A robot vacuum's drawer holds dust and 260 ml of water. This part closes its water and pump rooms for good, and the drawer hangs and slides on it. Datum: robot centre, x left, y forward, mm; "rim" is the drawer's upper edge.

- Drawer body: polycarbonate, walls 1.6 to 2 thick, watertight joint. The dust room (x > −88, y > −120) stays open.
- Two more ST2.2 screws come from below at (42, −162.5) and (−120.5, −117.5), into hollow columns that rise to the rim. Their bore is 4.8 at the foot, and their floors, 1.5 thick, lie 39.5 below the rim.
- The bay's side walls end 0.3 below the rim. They splay outward to the rear; the drawer moves straight along y and weighs about 8 N when full.
- Above (48, −146) the robot has a catch ridge whose runway is 2.1 above the rim. The drawer must click in and come out by hand, daily.
- Filling hole for a 16 mm plug at (−114, −88), its flange and pull tab sunk.
- Hold down a 16 mm pump that stands on (30, −146), its top 13.5 below the rim. The top is free at x = 27, beside the terminals.
- 60,000 per year.

Water decides the joint: an ultrasonic weld along every wall, which asks for the body's own material. So this is a flat polycarbonate moulding, 1.8 mm thick. A plain underside would give the weld nothing to melt first, and the joint could not be trusted to hold water. Hence a ridge 0.5 mm high with a 60° tip runs along every welded wall. It passes both screw columns on their inner side, 3.3 mm from their axes, so that water can't reach their bores. Along the dust room the plate covers only half of the 1.6 mm partition, and the ridge stands in the middle of that half. It has one gap, from y = −138.8 to −125.5 on the dry pump room's left wall, where the drawer's contacts lie flush with the rim.

The plate runs out past the walls as two ledges that rest on the bay. The bay splays, but the ledges' sliding edges are straight and parallel to y, so each stays on its wall once it has reached it.

The catch is a tongue 11 mm wide, cut free by a U-shaped slot, with a nose 1.9 mm high. It enters at 25° and holds at 50°. It bends 1.6 mm over 17 mm, a strain of 1.5 × 1.8 × 1.6 / 17² = 1.5 %, modest for polycarbonate. Sharp slot ends at the tongue's root would start cracks under daily bending, so both are rounded to 0.74 mm, and lie 0.75 mm further on to leave the tongue its 17 mm. The slot, 1.5 mm wide, would also let spilt water into the pump room and onto the pump's leads. So a collar 2.5 mm deep surrounds it under the plate, and a self-adhesive polycarbonate film, 19 × 27 mm and 0.25 mm thick, closes the collar from below before the plate is welded. The film is a bought piece of its own, which the program doesn't draw. The tongue's end, 2.5 mm past the nose, dips 1.6 × (1 + 1.5 × 2.5 / 17) = 2.0 mm, and so stays 0.5 mm clear of the film.

Round the filling hole the plate is thickened below, so that plug and pull tab lie sunk. Two posts reach down to the screws and back up the weld, and a small one presses on the pump. The screw pilots are 1.95 mm, since polycarbonate crazes round a tight screw.

CAD program (CadQuery, mm):

```python
"""Tank top. Welded over the water and the pump; its two straight ledges slide on the bay's walls, and a tongue clicks behind a ridge in the shell. z points down, and the drawer's rim lies at z = 26."""

import math
import cadquery as cq

DRAFT = 0.6
RIB = 2.0
THIN = 1.5
PLAY = 0.3
STIFF_PILOT = 1.95  # for ST2.2 screws in polycarbonate, which crazes round a tight screw
REAR_WALL_R = 175
RIM_Z = 65  # lower edge of the robot's round side wall, not the drawer's rim
BAY_Y = -57.2
BAY_X = 60.3
BAY = [(BAY_X, BAY_Y, 8), (66.2, -140, 4), (96, -200, 0), (-207, -200, 0), (-129.5, BAY_Y, 10)]
TANK_Z, LID_T, PANEL_X = 26, 1.8, (-88.5, 85.5)
RECESS_Z = 68.5
TANK_SCREWS, TANK_SCREW_Z = [(42, -162.5), (-120.5, -117.5)], 67
DUST_ROOM, PARTITION, PUMP_ROOM_X = (-88, 33, -120), 1.6, 0
PUMP_AT = (30, -146)
PUMP_L = 27
FILL_AT, FILL_D = (-114, -88), 16
DETENT_AT = (48, -146)
DETENT_L = 17
DETENT_H = 1.9
LEDGE_END = -144
RAILS = [(69.6, -140), (-145, -79)]
TONGUE_ROOM_H = 2.5  # depth of the collar in which the tongue bends
RIDGE_H, RIDGE_FOOT, RIDGE_TIP = 0.5, 0.31, 0.02  # energy ridge of the weld: height, and half its width at foot and tip
COLUMN_RIDGE_R = 3.3  # from a screw column's axis to the ridge
CONTACTS_Y = (-138.8, -125.5)  # here contacts stand in the left wall, flush with the rim
SLOPE = math.tan(math.radians(DRAFT))


def outline(*corners):
    """A closed wire whose corners are (x, y) or (x, y, radius)."""
    points, ends, edges = [cq.Vector(*c[:2]) for c in corners], [], []
    for k, (corner, p) in enumerate(zip(corners, points)):
        radius = corner[2] if len(corner) > 2 else 0
        back, ahead = (points[k - 1] - p).normalized(), (points[(k + 1) % len(points)] - p).normalized()
        half = back.getAngle(ahead) / 2
        crown = p + (back + ahead).normalized() * (radius * (1 / math.sin(half) - 1)) if radius else None
        ends.append((p + back * (radius / math.tan(half)), crown, p + ahead * (radius / math.tan(half))))
    for before, (start, crown, end) in zip(ends[-1:] + ends, ends):
        edges.append(cq.Edge.makeLine(before[2], start))
        if crown is not None:
            edges.append(cq.Edge.makeThreePointArc(start, crown, end))
    return cq.Wire.assembleEdges(edges)


def rect(x0, x1, y0, y1, r=0):
    return outline((x0, y0, r), (x1, y0, r), (x1, y1, r), (x0, y1, r))


def bay(by):
    """The bay's outline, grown by so much."""
    return outline(*reversed(BAY)).offset2D(by, "intersection")[0]


def prism(wire, z0, z1, draft=0):
    """The outline at z0, which narrows by the draft on its way to z1."""
    foot = wire.translate(cq.Vector(0, 0, z0))
    if not draft:
        return cq.Workplane(obj=cq.Solid.extrudeLinear(foot, [], cq.Vector(0, 0, z1 - z0)))
    tip = wire.offset2D(-abs(z1 - z0) * math.tan(math.radians(draft)), "intersection")[0]
    return cq.Workplane(obj=cq.Solid.makeLoft([foot, tip.translate(cq.Vector(0, 0, z1))], True))


def pilot(spots, d, z0, z1):
    """Drafted holes for thread-forming screws, d across at their mouth z0."""
    h = abs(z1 - z0)
    cone = cq.Solid.makeCone(d / 2, d / 2 - SLOPE * h, h, cq.Vector(0, 0, z0), cq.Vector(0, 0, z1 - z0))
    return cq.Workplane().pushPoints(spots).eachpoint(lambda loc: cone.moved(loc))


def boss(spots, d, z0, z1):
    """Drafted round bosses from their root at z0 to their tip at z1, where they are d across."""
    return pilot(spots, d + 2 * SLOPE * abs(z1 - z0), z0, z1)


PUMP_END = RECESS_Z - RIB - PUMP_L
TANK_R = REAR_WALL_R - (RIM_Z - TANK_Z) * SLOPE + 0.2


def welded_area(by):
    """Water and pump rooms out to the ridge's crest, grown by so much. The screw columns are left out, so that the ridge keeps water from their bores."""
    x0, y0 = DUST_ROOM[0] - 0.75 * PARTITION + by, DUST_ROOM[2] - 0.75 * PARTITION + by
    area = (
        cq.Sketch()
        .circle(TANK_R - 1.5 * RIB - 0.1 + by)
        .face(bay(0.2 - RIB / 2 + by), mode="i")
        .polygon([(x0, y0), (99, y0), (99, 0), (x0, 0), (x0, y0)], mode="s")
    )
    for sx, sy in TANK_SCREWS:
        way = math.degrees(math.atan2(sy, sx))
        area = (
            area.push([(1.05 * sx, 1.05 * sy)])
            .slot(0.1 * math.hypot(sx, sy), 2 * (COLUMN_RIDGE_R - by), way, mode="s")
            .reset()
        )
    return area.faces().val().outerWire()


def within_flank(side):
    """All within the outer (1) or the inner (-1) flank of the ridge round the rooms."""
    levels = ((RIDGE_FOOT, TANK_Z), (RIDGE_TIP, TANK_Z + RIDGE_H))
    wires = [welded_area(side * half).translate(cq.Vector(0, 0, z)) for half, z in levels]
    return cq.Workplane(obj=cq.Solid.makeLoft(wires, True))


def weld_ridge():
    """Melts first when the plate is welded on: round both rooms, between them, and on the left wall beside the dust room."""
    section = [(-RIDGE_FOOT, TANK_Z), (RIDGE_FOOT, TANK_Z), (RIDGE_TIP, TANK_Z + RIDGE_H), (-RIDGE_TIP, TANK_Z + RIDGE_H)]
    between = PUMP_ROOM_X - PARTITION / 2
    lines = [((between, DUST_ROOM[2] - 0.75 * PARTITION), (between, 1.5 * RIB + 0.1 - TANK_R)), ((60.5, -66), (64.4, -120.3))]
    ridge = within_flank(1).cut(within_flank(-1)).cut(prism(rect(60, 70, *CONTACTS_Y), TANK_Z - 1, TANK_Z + 1))
    for a, b in lines:
        dx, dy = b[0] - a[0], b[1] - a[1]
        across = cq.Plane(origin=(a[0], a[1], 0), xDir=(-dy, dx, 0), normal=(dx, dy, 0))
        ridge = ridge.union(cq.Workplane(across).polyline(section).close().extrude(math.dist(a, b)))
    return ridge


top, (x, y) = TANK_Z - LID_T, DETENT_AT


def plate(wire):
    return prism(wire, top, TANK_Z)


def disc(r):
    return cq.Workplane(origin=(0, 0, top)).circle(r).extrude(LID_T)


# The drawer's outline: the bay out to the robot's round side, set in where a rear panel covers the drawer.
tank_plan = (
    disc(TANK_R)
    .cut(plate(rect(PANEL_X[0] - PLAY, 200, -200, 200)))
    .union(disc(TANK_R - RIB - 0.1))
    .intersect(plate(bay(0.2)))
)
dust_room = plate(bay(0.2 - RIB + PARTITION / 2)).intersect(
    plate(rect(DUST_ROOM[0] - PARTITION / 2, 99, DUST_ROOM[2] - PARTITION / 2, 0))
)
lid = (
    plate(bay(3.2))
    .union(plate(rect(RAILS[1][0], RAILS[0][0], LEDGE_END - 5, BAY_Y + 3.2, 4)))
    .intersect(disc(TANK_R - RIB - 0.7))
    .cut(plate(rect(-200, LEDGE_END, -200, 0)))
    .union(tank_plan)
    .cut(dust_room)
    .cut(plate(rect(DUST_ROOM[0] - PARTITION / 2, 99, BAY_Y - 8, 0)))
)

lid = lid.union(boss([FILL_AT], FILL_D + 8, TANK_Z - 1, TANK_Z + THIN))
nail = cq.Workplane().center(FILL_AT[0], FILL_AT[1] - FILL_D / 2)  # room to lift the plug's tab
lid = (
    lid.union(prism(nail.slot2D(FILL_D + 12, 12, 90).val(), TANK_Z - 1, TANK_Z + THIN, DRAFT))
    .cut(prism(nail.slot2D(FILL_D + 9, 9, 90).val(), top, top + 1.3))
    .cut(cq.Workplane(origin=(*FILL_AT, top)).circle((FILL_D + 5) / 2).extrude(1.3))
    .cut(cq.Workplane(origin=(*FILL_AT, top)).circle(FILL_D / 2).extrude(LID_T + THIN))
)

lid = (
    lid.union(boss([(PUMP_AT[0] - 3, PUMP_AT[1])], 2.8, TANK_Z, PUMP_END - 0.05))  # keeps the pump in its seat
    .union(boss(TANK_SCREWS, 4.4, TANK_Z, TANK_SCREW_Z - THIN))
    .cut(pilot(TANK_SCREWS, STIFF_PILOT, TANK_SCREW_Z - THIN, TANK_SCREW_Z - 12))
)

root = DETENT_L + 0.75  # the slot's ends are round, as sharp ones would crack the tongue's root
slot = outline(
    (7, -4), (7, root, 0.74), (5.5, root, 0.74), (5.5, -2.5),
    (-5.5, -2.5), (-5.5, root, 0.74), (-7, root, 0.74), (-7, -4),
)
lid = lid.cut(plate(slot.translate(cq.Vector(x, y, 0))))
room = rect(x - 8, x + 8, y - 5, y + DETENT_L + 2, 1.5)  # a film closes this collar from below and keeps spilt water from the pump
lid = lid.union(prism(room.offset2D(THIN, "intersection")[0], TANK_Z, TANK_Z + TONGUE_ROOM_H, DRAFT))
lid = lid.cut(prism(room, TANK_Z + TONGUE_ROOM_H, TANK_Z, DRAFT))
detent = (
    cq.Workplane("YZ", origin=(x - 3, 0, 0))
    .polyline([(y - 2.4, top), (y - 0.8, top - DETENT_H), (y + 0.2, top - DETENT_H), (y + 4.3, top)])
    .close()
    .extrude(6)
)  # holds at 50 degrees, enters at 25
lid = lid.union(detent).union(weld_ridge())

result = lid
```
